- Part of a tow robot's flat deck: the hatch over the coupling, opened by hand for service.
- Datum: the coupling pin's axis, at the deck's top face.
- Surroundings: an opening of 414 × 148 mm with 9 mm corner radii, in a 5 mm deck plate. Nothing may stand above the deck, as carts pass 15 mm over it.
- Below the opening lies a steel ledge, its top 5 mm down. It has M5 threads at (±197, ±64) and a window of 396 × 130 mm. In each corner of the window a round lug of 8 mm radius, centred on the thread, carries it.
- The pin, with a 32 mm head, rises through the middle and must not touch.
- Carries no cart load.
- With the screws out, one person lifts it straight up from a level surface without a tool.
- Indoors, 120 a year.

The ledge lies 5 mm down, so a flat 5 mm plate ends level with the deck. That thickness also suits the screws: the countersink for an M5 flat head is 2.9 mm deep and leaves about 2 mm of plate under it.

I laser cut it from aluminium and powder coat it. It weighs about 0.76 kg; steel would be nearly three times as heavy to lift.

The plate is 412 × 146 mm with 8 mm corners, 1 mm clear all round. It rests on the ledge along an 8 mm border, and four screws hold the corners.

The pin's hole is 36 mm, which leaves 2 mm around the head. As the hatch sits flush, there is no edge to grip. Two slots of 22 × 62 mm, one near each end at x = ±166 mm, take the fingers of both hands. They lie over the ledge's window, so fingers can hook under the plate.

CAD program (CadQuery, mm):

```python
"""Pin hatch."""

import cadquery as cq

CLEAR = {3: 3.4, 4: 4.5, 5: 5.5, 6: 6.6, 8: 9, 10: 11}  # clearance holes; a hole of a thread's own size is tapped
DECK_T = 5
HATCH_R = 8
HATCH_W, HATCH_INSET = 412, 9
PIN_HATCH_L = 146
GRIP_W = 22
PIN_GRIP_L = 62
PIN_GRIP_X = 166
PIN_HEAD = 32


def countersunk(points, thread, depth):
    """Clearance holes with the 90 degree seat of ISO 10642."""
    return points.cskHole(CLEAR[thread], 2 * 1.12 * thread, 90, depth)


def hatch(width, length):
    plate = cq.Workplane("XY").rect(width, length).extrude(-DECK_T).edges("|Z").fillet(HATCH_R)
    corners = (
        plate.faces(">Z")
        .workplane(origin=(0, 0, 0))
        .rect(width - 2 * HATCH_INSET, length - 2 * HATCH_INSET, forConstruction=True)
        .vertices()
    )
    return countersunk(corners, 5, DECK_T)


plate = (
    hatch(HATCH_W, PIN_HATCH_L)
    .pushPoints([(0, 0)])
    .hole(PIN_HEAD + 4)
    .pushPoints([(-PIN_GRIP_X, 0), (PIN_GRIP_X, 0)])
    .slot2D(PIN_GRIP_L, GRIP_W, 90)
    .cutThruAll()
)

result = plate
```
